Design the fixed internal gear of an 80:1 strain wave drive. Heights are from its motor-side seat, in mm.
- A flexible cup with 160 teeth, module 0.3, 20°, turns inside it. The teeth lie at 7.5 to 15.5, Ø51.2 over the tips and Ø50.2 at the roots. A cam springs the cup out 0.32 at two opposite places. The cup must fall back two teeth per input turn.
- Housing: seat at 16.5, bore Ø56 with a Ø60 recess 1.2 deep at its mouth for an O-ring 56 x 1.5, six M5 threads 10.5 deep on Ø72 from 30°.
- Motor adapter: Ø55.97 pilot, 4 high, O-ring 56 x 1.5 round it, six M4x20 screws on Ø74 from 0°, standing 6.5 above the seat.
- Both neighbours have a Ø4.1 hole, 4.5 deep, on Ø72 at 15°, for alignment.
- Torque 129 N m momentary; no play at the housing when cold.
- 1,500 needed yearly, inside a 100 mm square.

Two teeth more than the cup gives 162. At 1,500 a year a broach pays, and ductile iron broaches cleanly, so the blank is turned and the teeth are pulled straight through. The bores on both sides, Ø56 and Ø53, are wider than the Ø51.95 tooth roots and leave the broach free.

The teeth run from 7 to 17.5 and cover the cup's at both ends. Their Ø51.1 tips clear the lifted cup's roots by 0.135, and the cup's tips clear these roots by 0.055. Each flank eases back 0.03 toward its tip, which helps loaded teeth enter.

A Ø56.02 pilot presses lightly into the housing. Six M5x20 screws have 11 mm of iron under their heads and 9 in the housing. Tightened to 6 N m, each pulls 6 kN, and friction holds 6 × 6,000 × 0.15 × 0.036 = 194 N m. A 4 mm dowel hole runs right through, for one pin into both neighbours.

The model, in CadQuery:

```python
"""Circular spline.  Origin: the underside."""

import math
import cadquery as cq

Z_SPLINE = 37.5
Z_HOUSING = 54
EDGE = 0.3
LEAD = 0.5  # lead-in of pilots and seats
NOSE = 0.4  # radius in turned corners
PILOT_GRIP = 0.02  # the upper pilot is a light press in the housing, drawn home by the screws: no play
PIN_GRIP = 0.01  # m6 dowels are pressed into holes reamed this much under size
DRILL_POINT = 140
SINK = 0.5  # a hole's mouth is countersunk this much wider
PITCH = {4: 0.7, 5: 0.8, 6: 1.0}
TAP_DRILL = {4: 3.3, 5: 4.2, 6: 5.0}
CLEARANCE = {4: 4.5, 5: 5.5}
COUNTERBORE = {4: 7.5, 5: 9.5}
CORD_DEPTH = 1.2
CORD_ROOM = 2
BODY_D = 85
PILOT_D, PILOT_H = 56, 4
MODULE, PRESSURE_ANGLE = 0.3, 20
SPLINE_TEETH = 162
SPLINE_SHIFT = 4.99
SPLINE_TIP_D, SPLINE_ROOT_D = 51.1, 51.95
SPLINE_EASE, SPLINE_EASE_D = 0.03, 51.3  # the ring's flanks fall back toward their tips, clear of the cup's hobbed roots and of its entering tips
SPLINE_H = Z_HOUSING - Z_SPLINE
SPLINE_TEETH_FROM, SPLINE_TEETH_TO, CUP_ROOM_D = 7, 17.5, 53
SPLINE_SCREW, SPLINE_SCREWS, SPLINE_CIRCLE, SPLINE_ANGLE = 5, 6, 72, 30
SPLINE_HEAD_DEPTH = 5.5
DOWEL_D = 4
DOWEL_ANGLE = 15
ADAPTER_SCREW, ADAPTER_SCREWS, ADAPTER_CIRCLE = 4, 6, 74
ADAPTER_THREAD_DEPTH = 8


def polar(diameter, angle):
    return diameter / 2 * math.cos(math.radians(angle)), diameter / 2 * math.sin(math.radians(angle))


def bolt_circle(diameter, count, start=0):
    return [polar(diameter, start + 360 * k / count) for k in range(count)]


def drilled_depth(thread, depth):
    """The core hole runs on three pitches past its thread."""
    return depth + 3 * PITCH[thread]


def point_length(diameter):
    return diameter / 2 / math.tan(math.radians(DRILL_POINT / 2))


def chamfered(corners):
    """Corners are (diameter, z), (diameter, z, chamfer) or (diameter, z, -radius). Gives (r, z, radius) with the chamfers cut."""
    spots, points = [cq.Vector(c[0] / 2, c[1]) for c in corners], []
    for k, (corner, here) in enumerate(zip(corners, spots)):
        size = corner[2] if len(corner) > 2 else 0
        if size > 0:
            ends = [here + (other - here).normalized() * size for other in (spots[k - 1], spots[(k + 1) % len(spots)])]
            points += [(end.x, end.y, 0) for end in ends]
        else:
            points.append((here.x, here.y, -size))
    return points


def half_section(corners):
    """The sketch that a turned piece is revolved from."""
    points = chamfered(corners)
    outline = [p[:2] for p in points]
    sketch = cq.Sketch().polygon(outline + outline[:1])
    for r, z, radius in points:
        if radius:
            sketch.reset().vertices(cq.selectors.NearestToPointSelector((r, z, 0))).fillet(radius)
    return sketch.reset()


def turned(corners):
    return cq.Workplane("XZ").placeSketch(half_section(corners)).revolve(360, (0, 0, 0), (0, 1, 0))


def tapped_hole(thread, depth):
    core, end = TAP_DRILL[thread], drilled_depth(thread, depth)
    return turned([(0, 0), (thread + SINK, 0), (thread, -SINK / 2), (thread, -depth), (core, -depth), (core, -end), (0, -end - point_length(core))])


def from_below(points):
    """The points as seen on the underside, where y is reversed."""
    return [(x, -y) for x, y in points]


def involute_outline(teeth, shift, inner_d, outer_d, tip_d=None):
    """Points round a wheel with a gap on +X; they also bound the ring that it would fill. A flank is three points, and a fourth at a ring's eased tip."""
    pitch_r, pressure = MODULE * teeth / 2, math.radians(PRESSURE_ANGLE)
    thickness = MODULE * (math.pi / 2 + 2 * shift * math.tan(pressure))
    involute = lambda angle: math.tan(angle) - angle
    half = lambda r: thickness / 2 / pitch_r + involute(pressure) - involute(math.acos(pitch_r * math.cos(pressure) / r))
    radii = [inner_d / 2, (inner_d + outer_d) / 4, outer_d / 2]
    eased = [(tip_d / 2, half(tip_d / 2) + 2 * SPLINE_EASE / tip_d)] if tip_d else []
    flank = eased + [(r, half(r)) for r in radii]
    tooth = [(r, -angle) for r, angle in flank] + flank[::-1]
    return [polar(2 * r, 360 * (k + 0.5) / teeth + math.degrees(angle)) for k in range(teeth) for r, angle in tooth]


def toothed(points):
    """The face inside the ring gear's outline: curved flanks with a straight relief, flat tips and roots."""
    points = [cq.Vector(*p) for p in points]
    gaps = [points[k:k + 8] for k in range(0, len(points), 8)]
    line, arc = cq.Edge.makeLine, cq.Edge.makeThreePointArc
    edges = []
    for gap, following in zip(gaps, gaps[1:] + gaps[:1]):
        edges += [line(*gap[:2]), arc(*gap[1:4]), line(*gap[3:5]),
                  arc(*gap[4:7]), line(*gap[6:]), line(gap[-1], following[0])]
    return cq.Face.makeFromWires(cq.Wire.assembleEdges(edges))


SPLINE_HOLES = bolt_circle(SPLINE_CIRCLE, SPLINE_SCREWS, SPLINE_ANGLE)
ADAPTER_HOLES = bolt_circle(ADAPTER_CIRCLE, ADAPTER_SCREWS)
DOWEL_AT = polar(SPLINE_CIRCLE, DOWEL_ANGLE)
SPLINE_OUTLINE = involute_outline(SPLINE_TEETH, SPLINE_SHIFT, SPLINE_EASE_D, SPLINE_ROOT_D, SPLINE_TIP_D)
CORD_STEP = 2 * CORD_ROOM

top, pilot = SPLINE_H + PILOT_H, PILOT_D + PILOT_GRIP
spline = turned([
    (PILOT_D + CORD_STEP, 0), (BODY_D, 0, EDGE), (BODY_D, SPLINE_H, EDGE), (pilot, SPLINE_H, -NOSE), (pilot, top, LEAD),
    (CUP_ROOM_D, top, EDGE), (CUP_ROOM_D, SPLINE_TEETH_TO, -NOSE), (SPLINE_TIP_D, SPLINE_TEETH_TO, EDGE), (SPLINE_TIP_D, SPLINE_TEETH_FROM),
    (PILOT_D, SPLINE_TEETH_FROM, -NOSE), (PILOT_D, CORD_DEPTH, EDGE), (PILOT_D + CORD_STEP, CORD_DEPTH, -NOSE)])

underside = cq.Workplane(cq.Plane((0, 0, 0), (1, 0, 0), (0, 0, -1)))
adapter_thread = tapped_hole(ADAPTER_SCREW, ADAPTER_THREAD_DEPTH).val()
spline = (
    spline.copyWorkplane(underside)
    .pushPoints(from_below(SPLINE_HOLES))
    .cboreHole(CLEARANCE[SPLINE_SCREW], COUNTERBORE[SPLINE_SCREW], SPLINE_HEAD_DEPTH)
    .pushPoints(from_below(ADAPTER_HOLES))
    .cutEach(lambda loc: adapter_thread.moved(loc), True)
    .pushPoints(from_below([DOWEL_AT]))
    .cskHole(DOWEL_D - PIN_GRIP, DOWEL_D - PIN_GRIP + SINK, 90)
)
spline = spline.cut(cq.Solid.extrudeLinear(toothed(SPLINE_OUTLINE), cq.Vector(0, 0, top)))

result = spline
```
